Job: lead flies from a hole in a slowly turning wheel down into a closed box, and make the way back hard to find. The flies walk toward light, which has to come up from the box. Give them at least 8 mm clear.

Datum: wheel axis, z = 0 at the wheel's underside, up positive, in mm.

- Hole: centred 22 from the axis, 27.8 across up to z +3.3, then 25.
- Boss on the axis: 10.6 across, ending at z −2.2, with a hole for a 2.9 × 9.5 tapping screw. The boss's floor takes 1.5 of the screw, and the spindle above needs at least 6.
- A stub 3.2 across stands 10 from the axis, opposite the hole, also down to z −2.2.
- The box's nearest wall is about 36.5 from the axis; its floor is at z −43.

The piece turns with the wheel at 1 rpm and carries only itself. Make 200,000 a year.

Light has to reach the hole, so the piece is clear: SAN, injection moulded in a polished mould.

A funnel narrows from the 25 mm hole to an 11 mm mouth at z −15.5. That is 3 mm more than a fly needs, yet small and hanging free in the box, away from walls a fly would walk along. The steep taper also frees the core.

Fixing takes one screw. A cup with an 11 mm bore fits round the boss, and its 1.5 mm floor leaves 9.5 − 1.5 − 1.5 = 6.5 mm of screw for the spindle. An arm 1.5 mm thick joins cup and funnel.

At the far end a spigot 27.4 mm across sits in the hole's step with 0.2 mm all round. It stops the chute swinging about the screw. The cup's outside radius is 7 mm, which clears the stub by 1.4 mm.

The part in CadQuery (millimetres):

```python
"""Chute. The origin is on the wheel's axis, 47.5 mm below the wheel's underside (GATE_Z); z is up and the hole lies toward +x."""

import cadquery as cq

WALL = 1.5
PLAY = 0.3
WELL_R = 34.5
GATE_Z = 47.5
GATE_TOP = 52.3
GATE_BOSS_D = 10.6
GATE_BOSS_Z = 45.3
HOLE_D = 25
HOLE_AT = WELL_R - HOLE_D / 2  # from the wheel's axis to the hole's centre
CHUTE_Z, CHUTE_FOOT, SPIGOT_T, MOUTH_D, MOUTH_Z = GATE_Z - PLAY, GATE_BOSS_Z - WALL, 1.2, 11, 32  # chute
CLEAR_D = 3.4


def turned(*points):
    """A section (r, z) revolved about z."""
    return cq.Workplane("XZ").polyline(points).close().revolve(360, (0, 0, 0), (0, 1, 0))


arm, seat, hole, mouth, top = CHUTE_Z - WALL, GATE_BOSS_D / 2 + 0.2, HOLE_D / 2, MOUTH_D / 2, GATE_TOP - WALL - PLAY

chute = (
    cq.Workplane("XY", origin=(HOLE_AT / 2, 0, arm))
    .box(HOLE_AT, GATE_BOSS_D, WALL, centered=(True, True, False))
    .union(turned((0, CHUTE_FOOT), (seat + WALL - 0.1, CHUTE_FOOT), (seat + WALL, CHUTE_Z), (0, CHUTE_Z)))
    .cut(turned((0, CHUTE_FOOT), (CLEAR_D / 2, CHUTE_FOOT), (CLEAR_D / 2, GATE_BOSS_Z), (seat, GATE_BOSS_Z), (seat, CHUTE_Z), (0, CHUTE_Z)))
    .union(
        turned((0, MOUTH_Z), (mouth + WALL, MOUTH_Z), (hole + SPIGOT_T, CHUTE_Z), (hole + SPIGOT_T - 0.1, top), (0, top))
        .translate((HOLE_AT, 0, 0))
    )
    .cut(
        turned((0, MOUTH_Z), (mouth, MOUTH_Z), (hole - 0.2, GATE_Z), (hole, top), (0, top))
        .translate((HOLE_AT, 0, 0))
    )
)

result = chute
```
